- A rib that holds a drone wing's thin plastic skins to shape, ahead of the aileron.
- Datum: quarter-chord point; y aft, z up. Chord here 272, so the leading edge is at y = -68.
- Skins' inner faces, lower and upper: -8 and 14 at y = -50; -8 and 26 at y = 0; -4 and 22 at y = 100.
- Spar at y = 0: caps 12 wide and 2 thick against both skins, and a web 6 thick between them, slotted from above down to z = 8.
- A rear web has its front face at y = 117.6.
- Three thin servo wires pass near y = 60, z = 10.
- Lift on its share of wing: about 62 N at 4 g.
- 120 a year.

With 62 N to pass from the skins to the spar, this rib is sized by handling and gluing. Birch plywood of 3 mm stands up by itself and gives the skins an edge to bond to. A laser cuts it with all its openings at once.

The outline follows the skins less a 0.1 glue gap, from 4 mm behind the leading edge back to the rear web. Notches 12.4 wide clear the caps. A 6.2 slot rises from the lower edge to z = 8 and locks into the web's slot, which sets the rib upright and at its height.

Behind the spar, a rounded slot of about 73 x 16 lets the servo wires through with room for their plug, and saves weight. A smaller one, 33 x 14, lightens the nose. Both stay well inside the outline, so a continuous rim backs the skins.

The part in CadQuery (millimetres):

```python
"""Panel rib A."""

import math
import cadquery as cq

SPAN = 3600
BOND = 0.1  # glue line
SEAM = 0.09  # each skin and shell stops this short of its parting plane
THIN_PLY = 3  # trays and light ribs
THICK_PLY = 6  # main webs, the ribs at the joints and the bolts, firewall and longerons
JOINT_CHORD, TIP_CHORD = 334, 197
JOINT_X = 630  # the outer panels plug on here
TIP_X = SPAN / 2 - 60
SKIN = 0.9
FOIL_THICK, FOIL_CAMBER, FOIL_CREST = 0.135, 0.037, 0.42  # the upper face
FOIL_BELLY = 0.042  # slope of the lower face, flat aft of the quarter chord
TRAILING_EDGE = 0.7  # each skin's share of the blunt edge
PANEL_CAP = (12, 2)  # carbon spar caps
WEB_SPLIT = 11  # the slots of ribs and main webs meet at 0.9 of this height, and beyond the joint lower still, in step with the chord: at 8 in this rib
HINGE_AT, HINGE_H = 0.76, 7.5  # share of the chord; height over the wing's lower face
AILERON_X = (989.5, TIP_X - 8)
BRACKET_REACH = 18


def solve(rising, low, high):
    """Where a rising function is zero."""
    for _ in range(26):
        middle = (low + high) / 2
        low, high = (low, middle) if rising(middle) > 0 else (middle, high)
    return (low + high) / 2


def outline(*runs):
    """A closed wire through runs of points: arcs through each run, and straight lines from run to run."""
    plan = cq.Workplane("YZ").moveTo(*runs[0][0])
    for k, run in enumerate(runs):
        if k:
            plan = plan.lineTo(*run[0])
        for a, b, c in zip(run[::2], run[1::2], run[2::2]):
            along, up = c[0] - a[0], c[1] - a[1]
            bulge = abs((b[0] - a[0]) * up - (b[1] - a[1]) * along) / math.hypot(along, up)
            plan = plan.lineTo(*c) if bulge < 0.015 else plan.threePointArc(b, c)
    return plan.close()


def chord(x):
    return JOINT_CHORD + (TIP_CHORD - JOINT_CHORD) * (x - JOINT_X) / (TIP_X - JOINT_X)


def naca(s):
    """Half the thickness of a four-digit section of unit chord and thickness."""
    return 5 * (0.2969 * math.sqrt(s) - 0.126 * s - 0.3516 * s**2 + 0.2843 * s**3 - 0.1036 * s**4)


def under(curve, u, depth):
    """The point at depth under a curve that rises from the leading edge and runs aft."""
    (y, z), (y0, z0), (y1, z1) = curve(u), curve(max(u - 1e-5, 0)), curve(u + 1e-5)
    step = math.hypot(y1 - y0, z1 - z0)
    return y + depth * (z1 - z0) / step, z - depth * (y1 - y0) / step


def foil(c, u, side, depth=0):
    """(y, z) on or under the upper (1) or lower (-1) face of the section of chord c; u squared is the share of the chord."""
    def face(u):
        s = u * u
        if side > 0:
            high = FOIL_THICK * naca(s) + FOIL_CAMBER * (1 - ((s - FOIL_CREST) / (FOIL_CREST if s < FOIL_CREST else 1 - FOIL_CREST)) ** 2)
        else:
            high = FOIL_BELLY * (1 - s) * math.sqrt(1 - max(1 - 4 * s, 0) ** 4)
        return c * (s - 0.25), c * high + TRAILING_EDGE * s + SEAM

    y, z = under(face, u, depth)
    return y, side * z


def wing_z(x, y, side, depth=0):
    c = chord(x)
    return foil(c, solve(lambda u: foil(c, u, side, depth)[0] - y, 0, 1), side, depth)[1]


def hinge_point(x):
    y = (HINGE_AT - 0.25) * chord(x)
    return cq.Vector(x, y, wing_z(x, y, -1) + HINGE_H)


HINGE_WAY = (hinge_point(AILERON_X[1]) - hinge_point(AILERON_X[0])).normalized()


def cap_faces(x):
    """Heights of the middles of the lower cap's underside and of the upper cap's top, which lie against the skins."""
    half = PANEL_CAP[0] / 2
    root, tip = ([sum(wing_z(end, y, side, SKIN + BOND) for y in (-half, half)) / 2 for side in (-1, 1)] for end in (JOINT_X, TIP_X))
    return tuple(a + (b - a) * (x - JOINT_X) / (TIP_X - JOINT_X) for a, b in zip(root, tip))


CAP_SLOPE = [(wing_z(JOINT_X, 5, side) - wing_z(JOINT_X, -5, side)) / 10 for side in (-1, 1)]  # of the lower and the upper skin, rising aft


def between_caps(x, width):
    """Heights between which a piece of that width lies clear of the caps."""
    inset = PANEL_CAP[1] + BOND
    low, high = cap_faces(x)
    return low + inset + CAP_SLOPE[0] * width / 2, high - inset - CAP_SLOPE[1] * width / 2


def rear_web_y(x):
    """The front face of the panel's rear web."""
    return hinge_point(x).y - (BRACKET_REACH + THIN_PLY + BOND) / HINGE_WAY.x


def web_split(x):
    return WEB_SPLIT * chord(x) / JOINT_CHORD * 0.9


x, thick = 1130, THIN_PLY  # station, thickness
c = chord(x + thick / 2)


def notch(width, low, high):
    """A cutter through the rib, centred on the spar."""
    return cq.Workplane("YZ").center(0, (low + high) / 2).rect(width, high - low).extrude(thick, both=True)


# What lies between the skins, from the nose to the rear web
first, last = 4 - c / 4, rear_web_y(x + thick / 2) - 0.05
ys = [first + (last - first) * (k / 20) ** 1.9 for k in range(21)]
top, bottom = ([(y, wing_z(x + thick / 2, y, side, SKIN + BOND)) for y in ys] for side in (1, -1))
low, high = between_caps(x, PANEL_CAP[0])

result = (
    outline(top, bottom[::-1])
    .pushPoints([(0.21 * c, 0.038 * c)])
    .slot2D(0.27 * c, 0.06 * c)
    .pushPoints([(-0.115 * c, 0.023 * c)])
    .slot2D(0.12 * c, 0.052 * c)
    .extrude(thick / 2, both=True)
    # notches for the spar caps
    .cut(notch(PANEL_CAP[0] + 4 * BOND, high, 60))
    .cut(notch(PANEL_CAP[0] + 4 * BOND, -60, low))
    # slot for the main web
    .cut(notch(THICK_PLY + 2 * BOND, -60, web_split(x)))
)
```
